Rubber sheets are clamped to the outside of a 3 mm steel shroud by rows of M6 screws. The sheet is too thin to hold the threads, and the inside can't be reached with a spanner once the shroud is mounted.

Provide the backing for one row:
- eight screws at 168 mm pitch, centred on the shroud's middle, so the outermost are at ±588 mm;
- each screw reaches 8 mm past the rubber, counted from the sheet's outer face;
- the shroud's side plates stand at ±672 mm;
- the sheet is in two lengths that meet at the middle.

Water and concrete chips fly about inside. The rubber is renewed often, so the threads must last. 120 a year.

The screws reach 8 mm and the sheet uses 3, so a 5 mm bar takes the rest. Sheet and bar together give the M6 thread 8 mm, more than its diameter, and the screw ends flush, where chips can't batter it.

One flat bar does the work of eight loose nuts and never needs a spanner behind it. It is 20 mm wide, which leaves 7 mm beside each thread. At 1,240 mm it runs 32 mm past the last screws and stops 52 mm short of each side plate. It also bridges the seam at the middle and ties the two lengths of sheet together.

S235 flat bar is sawn to length and welded inside the sheet. Only then are both tapped in one pass, so the threads run on from one to the other. Zinc plating follows, with the threads masked. That leaves them bare steel in a wet place, so every screw goes in with medium thread locker, at each change of rubber too: it fills the thread and keeps the water out.

The part in FreeCAD (millimetres):

```python
"""Nut strip. Welded inside the roof behind a row of screws, and tapped together with it."""

import FreeCAD as App
import Part
from FreeCAD import Vector

Z = Vector(0, 0, 1)
ROOF_SCREW_YS = [-588 + 168 * k for k in range(8)]
NUT_STRIP = (20, 5, 1240)


def drill(shape, points, way, d, depth):
    return shape.cut([Part.makeCylinder(d / 2, depth, p, way) for p in points])


def make_flat_bar(w, h, length):
    """Along y, hanging from z = 0."""
    return Part.makeBox(w, length, h, Vector(-w / 2, -length / 2, -h))


strip = make_flat_bar(*NUT_STRIP)
strip = drill(strip, [Vector(0, y, 0) for y in ROOF_SCREW_YS], -Z, 6, NUT_STRIP[1])

result = strip
Part.show(result)
```
